All services of a pressurised robot arm, which works in explosive gas, enter and leave at one part on the front of its foot. Sizes are from the middle of the foot's window, which is 70 x 32 mm with 7 mm corners; M4 threads stand round it on 81 x 41 mm, and a flat gasket 90 x 50 lies between. In front goes a 2 mm plate, 90 x 50. Through it pass a power receptacle at x = 15 (body 19.8 mm, O-ring 19.5 x 2, M3 screws on a 23 mm square) and a G1/4 air inlet at x = -23, from which a hose takes the air to the arm's far end. The part must also hold an M16 x 1.5 exhaust valve and an M5 pressure port, both open to the air inside the foot. 300 a year, washed down to IP66.

The receptacle and the inlet fill the window's width, so the exhaust valve and pressure port have to sit beside it. I let the block run on to the left as a wing: 147 x 50 x 18 mm, a length sawn from 6061 flat bar, with everything else drilled.

The wing lies outside the gasket, so its air needs a way in. A 6.8 mm hole drilled 73 mm from the left end passes both ports' bores and meets a 5 mm hole from the back, which opens just inside the window. An M8 set screw in thread sealant closes the end. The passage misses the inlet's bore, but it opens into the window only 13 mm from it: it is the inlet's hose that keeps fresh air from slipping straight out.

Round the receptacle a 23 mm pocket leaves a 1.6 mm gap, which squeezes the 2 mm O-ring by 20%. The block is tumbled and painted, with its threads and the receptacle's bore and pocket masked.

Between paint and gasket the block alone has no sure path to earth, and in explosive gas a charge on it could spark. So an M3 thread 6 mm deep in its back at x = -6, y = 0, between the receptacle's bore and the inlet's, takes an earth wire to the foot. A spot 8 mm wide round it is masked too, so that the wire's terminal lies on bare metal. I have asked the harness's designer for this wire: 1.5 mm2, with an M3 ring terminal at each end, the far one under the earth screw on the foot's floor, and 250 mm long, so that it can be screwed to the block before the block goes on.

The model, in build123d:

```python
"""Connection block. z = 0 is its front face; x runs to the right and y up from the middle of the foot's window."""

from build123d import *

PITCH = {2.5: 0.45, 3: 0.5, 4: 0.7, 5: 0.8, 6: 1, 8: 1.25, 10: 1.5, 16: 1.5}
TAP_DRILL = {2.5: 2.05, 3: 2.5, 4: 3.3, 5: 4.2, 6: 5, 8: 6.8, 10: 8.5, 16: 14.5}
CLEARANCE = {2.5: 2.9, 3: 3.4, 4: 4.5, 5: 5.5, 6: 6.6, 8: 9}
BLOCK_HEIGHT = 50
BLOCK_THICK = 18
BLOCK_LEFT = -102
PLATE_WIDTH = 90
BLOCK_SCREWS = (81, 41)
INLET_X, CONNECTOR_X, EXHAUST_X, PORT_X = -23, 15, -80, -56
INLET_THREAD = 13.16
CONNECTOR_SCREWS = 23
CONNECTOR_BODY = 20
SEAL_POCKET = (23, 2.7)
PASSAGE_Y, PASSAGE_DEPTH, VENT_X, PORT_DEPTH = 9, 12.5, -32, 7  # the exhaust's way through the block
EARTH_X, EARTH_THREAD = -6, 6  # M3 in the back for the earth wire to the foot; a spot 8 wide round it stays free of paint
DOWN = (Align.CENTER, Align.CENTER, Align.MAX)


def corners(width, height, x=0):
    return [(x + i * width / 2, j * height / 2) for i, j in ((1, 1), (-1, 1), (-1, -1), (1, -1))]


def on_top(points, z):
    return [Pos(x, y, z) for x, y in points]


def underneath(points, z):
    return [Pos(x, y, z) * Rot(180, 0, 0) for x, y in points]


def bore(places, d, depth):
    """Plain holes, down from each place."""
    with Locations(*places):
        Cylinder(d / 2, depth, align=DOWN, mode=Mode.SUBTRACT)


def drill_depth(thread, depth):
    return depth + 3 * PITCH[thread]


def tap(places, thread, depth):
    """Blind threads, with the core hole that runs on below them."""
    bore(places, thread, depth)
    bore(places, TAP_DRILL[thread], drill_depth(thread, depth))


def mark(at, z_dir, x_dir):
    return Location(Plane(origin=at, x_dir=x_dir, z_dir=z_dir))


BLOCK_WIDTH = PLATE_WIDTH / 2 - BLOCK_LEFT
BLOCK_MIDDLE = BLOCK_LEFT + BLOCK_WIDTH / 2
PASSAGE_PLACE = mark((BLOCK_LEFT, PASSAGE_Y, -PASSAGE_DEPTH), (-1, 0, 0), (0, 0, 1))
PASSAGE_LENGTH, PLUG_THREAD, PORT_Y, PORT_DRILLED, CONNECTOR_THREAD = VENT_X + 3 - BLOCK_LEFT, 10, 5, 12, 8

with BuildPart() as block:
    with Locations((BLOCK_MIDDLE, 0, 0)):
        Box(BLOCK_WIDTH, BLOCK_HEIGHT, BLOCK_THICK, align=DOWN)
    bore(on_top(corners(*BLOCK_SCREWS), 0), CLEARANCE[4], BLOCK_THICK)
    bore([Pos(CONNECTOR_X, 0)], CONNECTOR_BODY, BLOCK_THICK)
    bore([Pos(CONNECTOR_X, 0)], *SEAL_POCKET)
    tap(on_top(corners(CONNECTOR_SCREWS, CONNECTOR_SCREWS, CONNECTOR_X), 0), 3, CONNECTOR_THREAD)
    bore([Pos(INLET_X, 0)], INLET_THREAD, BLOCK_THICK)
    for x, y, thread in ((EXHAUST_X, 0, 16), (PORT_X, PORT_Y, 5)):
        bore([Pos(x, y)], thread, PORT_DEPTH)
        bore([Pos(x, y)], TAP_DRILL[thread], PORT_DRILLED)
    bore([PASSAGE_PLACE], 8, PLUG_THREAD)
    bore([PASSAGE_PLACE], TAP_DRILL[8], PASSAGE_LENGTH)
    bore(underneath([(VENT_X, PASSAGE_Y)], -BLOCK_THICK), 5, BLOCK_THICK - PASSAGE_DEPTH)
    tap(underneath([(EARTH_X, 0)], -BLOCK_THICK), 3, EARTH_THREAD)

result = block.part
```
